This is the inner half of the floor of one base sector. Origin: the machine's centre; y runs outward, x across.

- It lies on a tube beam (y 270 to 350, 480 mm long, 40 mm high), on two 8 mm ribs at x = ±228, and on a 6 mm rib centred at y = 542.
- The outer half of the floor starts at y = 542.5.
- Two bearing cheeks rise out of the 6 mm rib, at x = ±255 to ±405.
- The sides follow the neighbouring bays: x = ±289 at y = 265, ±486 at y = 541. Angles below need three M6 screws a side.
- An electrical cabinet stands on M6 mounts at (±112, 321).
- A fitter may step on it: 1,200 N.
- 180 a year, indoors.

A flat plate with one fold does it, laser-cut from 5 mm S235, welded to the ribs and powder-coated with them.

- **Thickness:** the longest clear span, from beam to rib, is 189 mm. A foot on a strip 100 mm wide gives 1,200 x 189 / 4 / 417 mm³ = 136 MPa, against 235.
- **Outer edge:** it ends at y = 541.5, over the 6 mm rib, so the seam between the two plates has steel under it. Two shallow notches, 152 mm long, let the cheeks rise past.
- **Inner edge:** a 50 mm flange turns down against the beam and takes four M8 screws. It is 494 mm long, 7 mm past each end of the beam, and stops short of the slanted corners.
- **Holes:** ten of 6.6 mm: six for the side angles, two for the cabinet's mounts and two into the beam.

CAD program (OpenSCAD, mm):

```openscad
// Inner deck. Under a cabinet; its flange is bolted to the inner beam.

$fn = 96;
eps = 0.01;

CLEAR_M6 = 6.6;
CLEAR_M8 = 9;
LOWER_PIVOT = [321, 592];
CHEEK_T = 6;
CHEEK_OUT = 53;
CHEEK_FOOT = [-66, 84];  // where a cheek's flanks meet the deck, from the pivot
LONG_EDGE = 968;  // a sector's outer edge
LONG_SIDE = 774;  // its distance from the centre: 1825 over the corners
SHORT_SIDE = LONG_EDGE / 2 * cos(30) + LONG_SIDE / 2;  // the distance of a bay's outer edge
DECK_Z = 78;
DECK_T = 5;
DECK_DEPTH = 50;
DECK_SEAM = 1;
BAY_MOUTH = 278;
BAY_TAPER = 24.5;
BASE_BEAM_WIDTH = 80;
INNER_BEAM_LENGTH = 480;
INNER_BEAM_Y = 310;
SIDE_ANGLE_MIDDLE = 265;  // distance of its middle from the bay's mouth
INNER_EDGE_BOLT_X = [39, 140];
EDGE_BOLT_Z = 53;
DECK_SCREW = [160, 290];
CABINET_Y = 423;
CABINET_FOOT = [112, -102];

INNER_EDGE = INNER_BEAM_Y - BASE_BEAM_WIDTH / 2 - DECK_T;
CHEEK_Y = LOWER_PIVOT[1] - (CHEEK_OUT - CHEEK_T / 2);
OUTER_EDGE = CHEEK_Y - DECK_SEAM / 2;
SIDE_ANGLE_SCREWS = [for (x = [-165, -55, 55]) [32, SIDE_ANGLE_MIDDLE - x]];

BEND_IN = DECK_T;            // inside radius of the bend
BEND_OUT = BEND_IN + DECK_T;
BEND_Y = INNER_EDGE + BEND_OUT;
FLANGE_CORNER = 2;

// A point of the bay beside a sector, in the sector's frame.
function deck_corner(x, y) =
    [x * cos(120) - y * sin(120), x * sin(120) + y * cos(120)];

MOUTH = deck_corner(BAY_MOUTH, -SHORT_SIDE);

// The x of a sector's slanted edge that lies so far out.
function deck_edge(y) = MOUTH[0] - (MOUTH[1] - y) * tan(60 - BAY_TAPER);

short = deck_edge(INNER_EDGE) - INNER_BEAM_LENGTH / 2;
flange_half = deck_edge(BEND_Y) - short;

function arc(centre, r, from, to, steps = 24) =
    [for (i = [0:steps])
        let (a = from + (to - from) * i / steps)
        centre + r * [cos(a), sin(a)]];

module both_sides() {
    children();
    mirror([1, 0, 0]) children();
}

module top() {
    translate([0, 0, DECK_Z - DECK_T])
        linear_extrude(DECK_T)
            polygon([
                [deck_edge(BEND_Y), BEND_Y],
                [deck_edge(OUTER_EDGE), OUTER_EDGE],
                [-deck_edge(OUTER_EDGE), OUTER_EDGE],
                [-deck_edge(BEND_Y), BEND_Y]
            ]);
}

// The bend and the flange below it, running 1 mm into the top.
module flange() {
    centre = [BEND_Y, DECK_Z - BEND_OUT];
    low = DECK_Z - DECK_DEPTH;
    intersection() {
        rotate([90, 0, 90])
            linear_extrude(2 * flange_half + 2, center = true)
                polygon(concat(
                    [[BEND_Y + 1, DECK_Z]],
                    arc(centre, BEND_OUT, 90, 180),
                    [[INNER_EDGE, low - 1], [INNER_EDGE + DECK_T, low - 1]],
                    arc(centre, BEND_IN, 180, 90),
                    [[BEND_Y + 1, DECK_Z - DECK_T]]
                ));
        translate([0, BEND_Y + 2, 0])
            rotate([90, 0, 0])
                linear_extrude(BEND_OUT + 3)
                    hull() {
                        for (s = [1, -1])
                            translate([s * (flange_half - FLANGE_CORNER), low + FLANGE_CORNER])
                                circle(FLANGE_CORNER);
                        translate([-flange_half, DECK_Z])
                            square([2 * flange_half, 1]);
                    }
    }
}

module deck_hole() {
    translate([0, 0, DECK_Z - DECK_T - eps])
        cylinder(d = CLEAR_M6, h = DECK_T + 2 * eps);
}

// A notch for each cheek and ten screw holes.
module deck_openings() {
    reach = CHEEK_T / 2 + 0.3;
    both_sides() {
        translate([LOWER_PIVOT[0] + CHEEK_FOOT[0] - 1, CHEEK_Y - reach, DECK_Z - DECK_T - eps])
            cube([CHEEK_FOOT[1] - CHEEK_FOOT[0] + 2, 2 * reach, DECK_T + 2 * eps]);
        translate(DECK_SCREW) deck_hole();
        translate([CABINET_FOOT[0], CABINET_Y + CABINET_FOOT[1]]) deck_hole();
        translate(MOUTH)
            rotate(120 + BAY_TAPER)
                for (p = SIDE_ANGLE_SCREWS)
                    translate(p) deck_hole();
    }
}

module inner_edge_bolts() {
    both_sides()
        for (x = INNER_EDGE_BOLT_X)
            translate([x, INNER_EDGE - eps, EDGE_BOLT_Z])
                rotate([-90, 0, 0])
                    cylinder(d = CLEAR_M8, h = DECK_T + 2 * eps);
}

difference() {
    union() {
        top();
        flange();
    }
    deck_openings();
    inner_edge_bolts();
}
```
